Design the lower half, also the leg, of a folding drone arm. Datum: fold axis and ground, mm.

- It turns on a 2.8 boss whose foot flares to 3.8 at height 17, on a seat of radius 3.1 there. When open, two opposite notches lie along the arm: 1.36 wide, 0.3 deep, flanks 25 degrees. They must hold it; a spring above allows 0.2 lift.
- Stop walls lie 2.1 beside the axis. The open stop ends 3.7 out, the folded stop 7.1.
- Motor: 6 x 15 can, upright, 15.5 out, lower end at 7.9, end cap 0.4 inside the rim. The propeller is pushed on from above. Two 0.5 leads leave below, for the hull behind the fold axis.
- The upper half meets it at height 19. Its spring loop, 1.8 wide inside, hangs outboard: bar top 16.65, inner edge 4.12 from the motor axis. Behind the boss its underside has a wedge-shaped slot 0.75 deep: 1.1 wide at 2.45 from the fold axis, and wider toward the axis by 15 degrees a side.

Load: 10 N sideways at the motor axis. 800,000 a year.

The leads decide the form: an open trough, injection moulded in ABS, into which they are laid. They run up a duct beside the motor, along the beam, and round the pivot in 0.6 mm grooves outside a sleeve that keeps them off the boss.

The beam is 4.2 mm wide to meet both stops. At the open stop's tip, 3.7 mm out, 10 N gives 118 N·mm; 118 x 2.1 / 11.6 = 21 MPa, safe for ABS. Two teeth 0.2 mm high drop into the notches and climb out within the allowed lift.

The can stands on a ledge in a 6.0 mm bore, and three ribs at 5.94 mm keep it from turning. A 1.5 mm post backs the end cap against the propeller's push. Below, the leg steps down to a 2.6 mm foot and is cored.

Outboard, a 1.6 mm wide barb overlaps the loop's bar by 0.3 mm. A wedge behind the pivot lines the halves up.

The part in build123d (millimetres):

```python
"""Lower arm."""

import functools
from math import cos, radians, sin, tan
from build123d import *

ARM_WALL = 1.05
DRAFT, CORE_DRAFT, SHUT_OFF = 1, 0.55, 3  # outer faces; long bores and posts; edges along which the mould's halves shut on each other
GAP, PLAY = 0.1, 0.2  # a side, between neighbouring mouldings; in all, in running and slip fits
LEAD_IN = 0.3
UP = (Align.CENTER, Align.CENTER, Align.MIN)
ARM_LENGTH = 15.5  # fold axis to rotor axis
BOSS_D = 2.8
BOSS_FOOT = 0.5
TOOTH_H = 0.2
TOOTH_LAND = 0.5
TOOTH_FLANK = 25
TOOTH_FROM = 2.1
TOOTH_TO = 3
ARM_W, ARM_Z0, ARM_SEAM, ARM_Z1 = 4.2, 17, 19, 21
ARM_EDGE_R, DUCT_BLEND_R = 0.3, 0.5
ROOT_R, ROOT_ROOM_R, ROOT_BACK = 3.1, 2.55, -0.25  # the root is open behind the pivot
CHANNEL_W = ARM_W - 2 * ARM_WALL
SLEEVE_D, SLEEVE_BACK, GROOVE_Z = 3.9, 2.45, 18.4  # a sleeve keeps the leads off the boss: one lies in a groove on each side of it, and the upper half is their lid
DOWEL_W, DOWEL_H, DOWEL_TAPER = 1.1, 0.7, 15  # a snug wedge on the sleeve's back lines the halves up, and keeps the latch's bar drawn under its barb
POD_D, POD_Z0, POD_Z1 = 8, 7, 24.1
POD_EDGE_R = 0.3
RING_D, RING_Z = 7, 5.6
HEEL_D, HEEL_Z, HEEL_R = 5.8, 2.9, 1.3
FOOT_D, FOOT_R = 2.6, 0.7
DUCT_W, DUCT_REACH, DUCT_R, DUCT_FOOT_R = 3.7, 5.1, 0.6, 3.2
LATCH_Z0 = 15.6
LATCH_BAR = 1.05
LATCH_R = POD_D / 2 + (ARM_SEAM - LATCH_Z0 - LATCH_BAR) * tan(radians(SHUT_OFF))  # the bar's hooking edge
BARB_W, BARB_R, BARB_Z = 1.6, LATCH_R + 0.3, LATCH_Z0 + LATCH_BAR + GAP  # the motor can centres the halves, so the bar hooks by 0.3
MOTOR_L = 15
CEILING_Z = POD_Z1 - ARM_WALL
MOTOR_Z = CEILING_Z - 0.15  # front face; a long can still lets the halves close
MOTOR_BORE, LEDGE_D = 6, 4.9  # the ledge backs the can's rim
BRUSH_CAP_IN, CAP_POST_D = 0.4, 1.5  # the brush cap lies inside the rim; a post over the foot backs it against a push on the shaft
CRUSH_D, CRUSH_R, CRUSH_L = 5.94, 0.3, 7.5  # three straight ribs grip the can lightly and keep it from turning


def slope(degrees):
    return tan(radians(degrees))


def polar(radius, degrees):
    return Vector(radius * cos(radians(degrees)), radius * sin(radians(degrees)))


def level(z):
    return Plane.XY.offset(z)


def turned(points):
    """A solid of revolution about z from its (radius, z) outline."""
    return Solid.revolve(Face(Wire.make_polygon([(r, 0, z) for r, z in points])), 360, Axis.Z).rotate(Axis.Z, 180)


def drafted(sketch, height, angle):
    """The sketch drawn up or down by height; its sides close in by angle."""
    prisms = []
    for face in sketch.faces():
        prism = Solid.extrude(face, (0, 0, height))
        sides = [f for f in prism.faces() if abs(f.normal_at().Z) < 0.5]
        prisms.append(prism.draft(sides, Plane(face.center(), z_dir=(0, 0, height)), angle))
    return Part(prisms)


def tooth_section(depth, radius):
    """Across a detent tooth that points along +x, or across its notch, from the root's underside down by depth."""
    top = TOOTH_LAND / 2 + TOOTH_H / slope(TOOTH_FLANK)
    tip = top - depth / slope(TOOTH_FLANK)
    return Face(Wire.make_polygon([(radius, -top, ARM_Z0), (radius, -tip, ARM_Z0 - depth), (radius, tip, ARM_Z0 - depth), (radius, top, ARM_Z0)]))


def duct_foot(inset):
    """Rounds the foot of the cable duct off toward the leg."""
    with BuildPart() as keep:
        with BuildSketch(Plane.XZ):
            with Locations((ARM_LENGTH - DUCT_REACH + inset, RING_Z + inset)):
                RectangleRounded(ARM_LENGTH, POD_Z1, DUCT_FOOT_R - inset, align=Align.MIN)
            with Locations((-ARM_LENGTH, RING_Z + DUCT_FOOT_R + GAP)):
                Rectangle(3 * ARM_LENGTH, POD_Z1, align=Align.MIN)
        extrude(amount=POD_D, both=True)
    return keep.part


def arm_half(beam_z, duct_z):
    """Root, beam and cable duct of one half, from the seam up or down."""
    way = 1 if beam_z > ARM_SEAM else -1
    with BuildPart() as half:
        with BuildSketch(level(ARM_SEAM), mode=Mode.PRIVATE) as plan:
            with Locations((ARM_LENGTH - DUCT_REACH, 0)):
                RectangleRounded(DUCT_REACH - 1, DUCT_W, DUCT_R, align=(Align.MIN, Align.CENTER))
        add(drafted(plan.sketch, duct_z - ARM_SEAM, CORE_DRAFT))
        if way > 0:
            fillet(half.edges().group_by(Axis.Z)[-1], POD_EDGE_R)
        else:
            add(duct_foot(0), mode=Mode.INTERSECT)
        with BuildSketch(level(ARM_SEAM), mode=Mode.PRIVATE) as plan:
            Rectangle(ARM_LENGTH, ARM_W, align=(Align.MIN, Align.CENTER))
        beam = drafted(plan.sketch, beam_z - ARM_SEAM, DRAFT)
        add(beam.fillet(ARM_EDGE_R, beam.edges().filter_by(Axis.X).filter_by_position(Axis.Z, beam_z, beam_z)))
        if way > 0:
            fillet(half.edges().filter_by(Axis.Y).filter_by_position(Axis.Z, beam_z, beam_z).filter_by_position(Axis.X, ROOT_R, ARM_LENGTH - POD_D / 2), DUCT_BLEND_R)
        with BuildSketch(level(ARM_SEAM), mode=Mode.PRIVATE) as plan:
            Circle(ROOT_R)
        add(drafted(plan.sketch, beam_z - ARM_SEAM, DRAFT))
    return half.part


def arm_room(floor_z, duct_z):
    """The way of the motor leads in one half: up the duct, along the beam, round the sleeve and out at the back."""
    lower = floor_z < ARM_SEAM
    with BuildPart() as room:
        if lower:
            with BuildSketch(level(ARM_SEAM), mode=Mode.PRIVATE) as plan:
                Circle(ROOT_ROOM_R)
                Polygon(polar(ROOT_ROOM_R, -38), (ROOT_R + GAP, -CHANNEL_W / 2), (ROOT_R + GAP, CHANNEL_W / 2), polar(ROOT_ROOM_R, 38), align=None)
            add(drafted(plan.sketch, GROOVE_Z - ARM_SEAM, DRAFT))
        with BuildSketch(level(ARM_SEAM), mode=Mode.PRIVATE) as sleeve:
            Circle(SLEEVE_D / 2 if lower else SLEEVE_BACK)
            with Locations((BOSS_D / 2 - SLEEVE_BACK, 0)):
                Circle(BOSS_D / 2)
        with BuildSketch(level(ARM_SEAM), mode=Mode.PRIVATE) as plan:
            with Locations((ROOT_R, 0)):
                Rectangle(ARM_LENGTH - DUCT_REACH + 1.5 * ARM_WALL - ROOT_R, CHANNEL_W, align=(Align.MIN, Align.CENTER))
            with Locations((ROOT_BACK, 0)):
                Rectangle(2 * ROOT_R, 3 * ROOT_R, align=(Align.MAX, Align.CENTER))
        add(drafted(plan.sketch, floor_z - ARM_SEAM, DRAFT))
        add(drafted(sleeve.sketch, floor_z - ARM_SEAM, -DRAFT), mode=Mode.SUBTRACT)
        with BuildSketch(level(ARM_SEAM), mode=Mode.PRIVATE) as plan:
            with Locations((ARM_LENGTH - DUCT_REACH + ARM_WALL, 0)):
                Rectangle(DUCT_REACH - ARM_WALL - CAP_POST_D, DUCT_W - 2 * ARM_WALL, align=(Align.MIN, Align.CENTER))
        add(drafted(plan.sketch, duct_z - ARM_SEAM, CORE_DRAFT) & duct_foot(ARM_WALL))
    return room.part


def dowel(height, reach):
    """Narrowest toward the back."""
    front = -BOSS_D / 4
    with BuildSketch(level(ARM_SEAM)) as plan:
        side = [(x, DOWEL_W / 2 + (x + SLEEVE_BACK) * slope(DOWEL_TAPER)) for x in (-reach, front)]
        Polygon(*[(x, -y) for x, y in side], *side[::-1], align=None)
    return drafted(plan.sketch, height, DRAFT)


def pivot_bore():
    r = (BOSS_D + PLAY) / 2
    return turned([(0, ARM_Z0), (r + BOSS_FOOT, ARM_Z0), (r, ARM_Z0 + BOSS_FOOT), (r, ARM_Z1), (0, ARM_Z1)])


@functools.cache
def motor_seat():
    """Bore, crush ribs and ledge for the can, room for the leads' turn, and the cored heel with its post under the brush cap."""
    ledge, sump, heel = MOTOR_Z - MOTOR_L, RING_Z + ARM_WALL, HEEL_D / 2 - ARM_WALL
    floor, cap = HEEL_Z + ARM_WALL, ledge + BRUSH_CAP_IN
    mouth = MOTOR_BORE / 2 + (ARM_SEAM - ledge) * slope(CORE_DRAFT)
    with BuildPart() as seat:
        with Locations((ARM_LENGTH, 0)):
            add(turned([(0, ARM_SEAM), (mouth + 0.1, ARM_SEAM), (mouth, ARM_SEAM - LEAD_IN), (MOTOR_BORE / 2, ledge), (LEDGE_D / 2, ledge),
                        (LEDGE_D / 2 - GAP, sump), (heel, sump), (heel - GAP, HEEL_Z + 1.6), (heel - 0.7, floor),
                        (CAP_POST_D / 2 + (cap - floor) * slope(CORE_DRAFT), floor), (CAP_POST_D / 2, cap), (0, cap)]))
            with PolarLocations(CRUSH_D / 2 + CRUSH_R, 3):
                add(turned([(0, ledge), (CRUSH_R, ledge), (CRUSH_R, ledge + CRUSH_L), (GAP / 2, ledge + CRUSH_L + 1), (0, ledge + CRUSH_L + 1)]), mode=Mode.SUBTRACT)
    return seat.part


@functools.cache
def make_lower_arm():
    lean = slope(CORE_DRAFT)
    steps = [(POD_D, ARM_SEAM, POD_Z0, 0.35), (RING_D, POD_Z0, RING_Z, 0.35), (HEEL_D, RING_Z, HEEL_Z, HEEL_R), (FOOT_D, HEEL_Z, 0, FOOT_R)]
    with BuildPart() as arm:
        for d, top, bottom, radius in steps:
            with Locations((ARM_LENGTH, 0, bottom)):
                Cone(d / 2 - (top - bottom) * lean, d / 2, top - bottom, align=UP)
            fillet(arm.edges().sort_by(Axis.Z)[0], radius)
        add(arm_half(ARM_Z0, RING_Z))
        with BuildPart(Pos(ARM_LENGTH, 0, 0)):  # barb for the upper half's latch
            add(turned([(0, BARB_Z), (BARB_R, BARB_Z), (BARB_R - 0.01, BARB_Z + 0.4), (POD_D / 2 - 0.2, ARM_SEAM), (0, ARM_SEAM)]))
            Box(POD_D, BARB_W, ARM_SEAM, align=(Align.MIN, Align.CENTER, Align.MIN), mode=Mode.INTERSECT)
        add([arm_room(ARM_Z0 + ARM_WALL, RING_Z + ARM_WALL), motor_seat()], mode=Mode.SUBTRACT)
        add(dowel(DOWEL_H, SLEEVE_BACK - 2 * GAP))
        tooth = Solid.extrude(tooth_section(TOOTH_H, TOOTH_FROM), (TOOTH_TO - TOOTH_FROM, 0, 0))
        with PolarLocations(0, 2):
            add(tooth)
        add(pivot_bore(), mode=Mode.SUBTRACT)
    return arm.part


result = make_lower_arm()
```
